Someone will trip over this charging lead or tug it, and its cores must not be torn from their terminals. Inside the control box, a clamp holds each cable down in a saddle. Heights are from the cable's axis.

- Cable: 10.5 mm across, with a soft plastic jacket.
- Saddle: a web 1.9 mm thick under the cable, bored 9.3 mm.
- On either side of it stands a boss, 6.2 mm across, 17 mm between centres. The tops are 2 mm above the axis.
- The bosses take 2.9 x 16 mm screws with 5.5 mm heads, which should go 10 mm deep.
- A 100 N pull along the cable does no harm. The grip must not depend on how hard the screws are tightened.
- Inside a sealed box, used at -10 to 40 °C outdoors.
- Two per box, 60,000 a year.

The grip comes from a tooth that sinks into the jacket. It is 2.2 mm wide and bored 9.3 mm for a 10.5 mm cable, so it bites (10.5 - 9.3)/2 = 0.6 mm. On both sides of the tooth the bore opens to 10.2 mm and only just touches, which lets the jacket bulge there and lock against the tooth's flanks. Whether this holds 100 N has to be tested.

The clamp's feet land on the bosses, 2 mm above the axis. From then on more torque presses on the bosses and no longer on the cores.

I mould it in glass-filled nylon, which is stiff enough to bridge the 17 mm between the screws. Over the cable it is 2.9 mm thick at its thinnest. The bar is 6 mm high, so a 16 mm screw goes 10 mm into its boss, and 7 mm wide, so the 5.5 mm heads rest fully on it.

CAD program (FreeCAD, mm):

```python
"""Cable clamp."""

from math import radians, tan
import FreeCAD as App
import Part
from FreeCAD import Vector

CABLE_D = 10.5
CLAMP_X, CLAMP_FOOT, CLAMP_TOP, CLAMP_BORE, CLAMP_TOOTH = 8.5, 2, 8, 9.3, 2.2


def peg(d, z0, z1, draft=0.6):
    """A round post or hole, d across at z0, that narrows toward z1."""
    high = abs(z1 - z0)
    return Part.makeCone(d / 2, d / 2 - high * tan(radians(draft)), high, Vector(0, 0, z0), Vector(0, 0, z1 - z0))


def slot(x, r, z):
    """A slot outline at height z, with end arcs of radius r centred at -x and x."""
    return Part.Wire([
        Part.LineSegment(Vector(-x, -r, z), Vector(x, -r, z)).toShape(),
        Part.Arc(Vector(x, -r, z), Vector(x + r, 0, z), Vector(x, r, z)).toShape(),
        Part.LineSegment(Vector(x, r, z), Vector(-x, r, z)).toShape(),
        Part.Arc(Vector(-x, r, z), Vector(-x - r, 0, z), Vector(-x, -r, z)).toShape(),
    ])


x = CLAMP_X
width = 7

inset = (CLAMP_TOP - CLAMP_FOOT) * tan(radians(1))
clamp = Part.makeLoft([slot(x, width / 2 - inset, CLAMP_FOOT), slot(x, width / 2, CLAMP_TOP)], True, True)

clamp = clamp.cut(Part.makeCylinder(CLAMP_BORE / 2, 20, Vector(0, -10, 0), Vector(0, 1, 0)))
for side in (-1, 1):
    clamp = clamp.cut(
        Part.makeCylinder(CABLE_D / 2 - 0.15, 10, Vector(0, side * CLAMP_TOOTH / 2, 0), Vector(0, side, 0))
    )
for side in (-1, 1):
    clamp = clamp.cut(peg(3.3, CLAMP_FOOT, CLAMP_TOP).translated(Vector(side * x, 0, 0)))

result = clamp
Part.show(result)
```
